Below each arm of a spray drone hangs a pair of nozzles. This part is the upright between the pivot piece above and the nozzle fork below.

Measure from its top end. The pivot piece has a round socket, 26 mm deep, which ends at the datum in a ledge with a hollow above it. Its bore is 18.2 mm at the ledge and widens with the mould's draft to 18.7 mm at the mouth. The fork's socket has the same bore, is 25 mm deep and ends 113 mm below the datum in a ledge round a 12.8 mm hole, which is open to below. An M3 cross screw passes through each: at 16 mm and at 97 mm, both parallel to the arm. The spray hose runs outside.

Crop or a careless hand may push the nozzle tips sideways with 50 N, 258 mm below the datum and along the screws' direction. It gets wet with pesticide daily. Keep it light, as it rides near the end of the arm. 8,000 a year.

A round tube fills both sockets and needs only a saw and a drill, so no mould is paid for. I take 18 × 1.5 mm tube of aluminium 6061-T6, cut to 113 mm, so that it seats on both ledges.

The worst section is at the upper screw hole: 50 N × 242 mm = 12.1 N m. The hole lies in the most stressed fibres and leaves a section modulus of about 224 mm³. That makes 54 MPa against a yield of 276, which leaves room for the stress peak at the hole's edge.

The cross holes are 3.2 mm, close round the M3 screws, so the fork can't twist much out of line with the arm. The tube is anodised against the spray liquid. At 2.7 g/cm³ it weighs about 24 g.

CAD program (CadQuery, mm):

```python
"""Hanger stem. The origin is on the pivot's axis, 18 mm above the tube's top end; z points up, x along the arm."""

import cadquery as cq

STEM_D = 18
STEM_WALL = 1.5
STEM_Z = (-18, -131)
STEM_SCREWS = (-34, -115)

screws = (
    cq.Workplane("YZ")
    .pushPoints([(0, z) for z in STEM_SCREWS])
    .circle(3.2 / 2)
    .extrude(STEM_D, both=True)
)

stem = (
    cq.Workplane("XY", origin=(0, 0, STEM_Z[1]))
    .circle(STEM_D / 2)
    .circle(STEM_D / 2 - STEM_WALL)
    .extrude(STEM_Z[0] - STEM_Z[1])
    .cut(screws)
)

result = stem
```
